Each propeller of our drone has two hinged blades held between a hub and a top plate. This job is the top plate; we need 600 a year.

From the rotor's axis, the blades' shoulder bolts stand at x = ±22. Their shoulders are 5 mm in diameter and end 4 mm above the hub's central boss, on which the plate lies. Their heads are 9 mm across. Two M3 screws at y = ±6, with 5.5 mm heads, clamp plate and hub to the motor. Blade roots are 18 mm wide and turn on 16 mm washers under the plate.

At 4,500 rpm each blade pulls outward with about 800 N. The bolt must be held at its upper end too, or it would bend out of the hub. The plate spins in rain and has to be balanced.

The plate is a tie between two bolts that pull apart with 800 N each. I cut it from 4 mm sheet of 7075, so it ends level with the bolts' shoulders.

- The bolt holes are finished in a jig to 5.05 mm. Both bolts then sit close, and the plate shares the pull with the hub. If it took all of it, the holes would see 800/(5 x 4) = 40 MPa.
- The outline is a slot shape, 66 x 22 mm. It covers the washers and leaves 8.5 mm of metal outside each bolt hole.
- The top edge has a 2 mm chamfer. The flat that remains is 18 mm wide and still carries all the screw heads.
- The M3 holes are 3.4 mm, since the bolts locate the plate.

The shape is the same on both sides of the axis, so it starts close to balance. Black anodising protects it.

The model, in CadQuery:

```python
"""Hub plate."""

import cadquery as cq

M3 = 3.4
RUN = 0.05
PROP_SCREWS = 12
BLADE_HINGE = 22
BLADE_BOLT = 5
HUB_W = 22
HUB_PLATE_T = 4
HUB_PLATE_EDGE = 2


def both(points):
    """Each point and its twin on the other side."""
    return [(x, s * y) for x, y in points for s in (-1, 1)]


BLADE_HINGES, PROP_HOLES = [(-BLADE_HINGE, 0), (BLADE_HINGE, 0)], both([(0, PROP_SCREWS / 2)])

plate = (
    cq.Workplane("XY")
    .slot2D(2 * BLADE_HINGE + HUB_W, HUB_W)
    .extrude(HUB_PLATE_T)
    .faces(">Z")
    .edges()
    .chamfer(HUB_PLATE_EDGE)
)
plate = (
    plate.cut(cq.Workplane("XY").pushPoints(PROP_HOLES).circle(M3 / 2).extrude(HUB_PLATE_T))
    .cut(cq.Workplane("XY").pushPoints(BLADE_HINGES).circle((BLADE_BOLT + RUN) / 2).extrude(HUB_PLATE_T))
)

result = plate
```
